At the downstream end of a nitrogen mass flow controller, a fitting must close the valve block and carry the outlet flange's tube, which has a 12 mm bore, is 15 mm outside and ends in a spigot 13.95 mm in diameter and 3 mm long. With the joint face and gas axis as datum, it covers a 23 mm recess in the block, seals with a 26 x 2 mm O-ring on the block's flat face, and sits under four 1/4-28 screws on a 28.6 mm square, with 9.4 mm heads and 2 mm lock washers; these are 50.8 mm long and pass through 37 mm of block into threads 9 mm deep. If the line beyond is shut it sees 6.9 bar gauge, and 1,500 are made a year.

The long screws want a thin plate and the tube's socket wants a thick one, so the plate is 4 mm thick with a boss 2.4 mm high in the middle. Under the screws, 50.8 − 2 − 4 − 37 leaves 7.8 mm in the thread. At 6.4 mm all over it would be only 5.4 mm. In the boss, the 3 mm deep socket still has 3.4 mm of metal beneath it.

The boss is 29 mm across, which leaves 1 mm to the screw heads.

A groove 1.5 mm deep squeezes the 2 mm cord by 25% and lets the faces meet metal to metal. Outside the boss, 2.5 mm remains behind the groove. At 6.9 bar the joint pushes with 0.69 × π/4 × 30.8² = 514 N, shared by four screws.

I mill it to 37 mm square from a slice of 316L bar, tumble it, and passivate it once the tube is welded in.

The model, in OpenSCAD:

```openscad
// Outlet plate.

$fn = 96;

CLEAR_UNF_QUARTER = 6.7;
EDGE = 0.3;
BOLT_PITCH = 28.6;
GLAND_D = 28;
GLAND_W = 2.8;
GLAND_DEPTH = 1.5;
FITTING = 37;
OUTLET_T = 4;
BOSS_D = 29;
BOSS_H = 2.4;
STUB_BORE = 12;
SOCKET_D = 14;
SOCKET_DEPTH = 3;
eps = 0.01;

module bolt_square() {
    for (x = [-1, 1], y = [-1, 1])
        translate([x * BOLT_PITCH / 2, y * BOLT_PITCH / 2, 0])
            children();
}

// The groove of a joint's O-ring, open at z = 0.
module gland() {
    translate([0, 0, -eps])
        linear_extrude(GLAND_DEPTH + eps)
            difference() {
                circle(d = GLAND_D + GLAND_W);
                circle(d = GLAND_D - GLAND_W);
            }
}

// Passage, stub socket, screw holes and gland of an end fitting that seals on z = 0.
module fitting_holes(top) {
    translate([0, 0, -eps])
        cylinder(d = STUB_BORE, h = top + 2 * eps);
    translate([0, 0, top - SOCKET_DEPTH])
        cylinder(d = SOCKET_D, h = SOCKET_DEPTH + eps);
    bolt_square()
        translate([0, 0, -eps])
            cylinder(d = CLEAR_UNF_QUARTER, h = top + 2 * eps);
    gland();
}

module plate() {
    difference() {
        union() {
            linear_extrude(OUTLET_T)
                hull() {
                    square([FITTING, FITTING - 2 * EDGE], center = true);
                    square([FITTING - 2 * EDGE, FITTING], center = true);
                }
            cylinder(d = BOSS_D, h = OUTLET_T + BOSS_H);
        }
        fitting_holes(OUTLET_T + BOSS_H);
    }
}

plate();
```
